- Seals a plastic cap against the open end of a robot joint's housing, to IP54.
- The housing is a round barrel, 116 mm outside and 110 mm inside, cut off at 23° to square. The machined cut is the sealing face.
- With the cap screwed down, 2 mm is left between this face and the cap. The cap's recess is 0.3 mm larger in radius than the barrel.
- Only four M3 screws at 0.4 N m hold the cap, and it must not bow between them.
- The cap comes off for service and goes back on, so the seal should stay with it.
- A circuit board and wires lie just inside.
- 15,000 a year.

A slanted cut through a round barrel is a flat ellipse, so a flat ring can seal it. The outside follows the barrel: 116 mm one way and 116 / cos 23° = 126 mm the other. The inside is 109.6 by 119.1 mm, which covers the whole rim and overhangs it by only 0.2 mm.

Few light screws and a plastic cap call for a soft seal. I choose closed-cell foam, 3 mm thick. In the 2 mm gap it is squeezed by a third, which takes up unevenness in the moulded cap without bowing it. A solid rubber ring squeezed that far would push much harder.

The foam is self-adhesive on one side and sticks to the cap, so both come off together. It is cut from sheet on a steel-rule die. The ring is only 3.2 to 3.5 mm wide and limp, and the cap's recess guides it while it is stuck in.

The model, in FreeCAD:

```python
"""Large gasket."""

import math
import FreeCAD as App
import Part
from FreeCAD import Vector


class Sizes:
    """A named set of sizes."""

    def __init__(self, radius, slant, gear_r):
        self.radius = radius
        self.slant = slant
        self.gear_r = gear_r


LARGE = Sizes(
    radius=58,  # housing
    slant=23,  # cap
    gear_r=55,  # strain wave unit 25
)
GASKET_T = 3


def cos(degrees):
    return math.cos(math.radians(degrees))


def gasket_edges(j):
    return [(r / cos(j.slant), r) for r in (j.radius, j.gear_r - 0.2)]


def elliptic_prism(major, minor, height):
    edge = Part.Ellipse(Vector(0, 0, 0), major, minor).toShape()
    return Part.Face(Part.Wire([edge])).extrude(Vector(0, 0, height))


j = LARGE

outer, inner = gasket_edges(j)
gasket = elliptic_prism(*outer, GASKET_T).cut(elliptic_prism(*inner, GASKET_T))

result = gasket
Part.show(result)
```
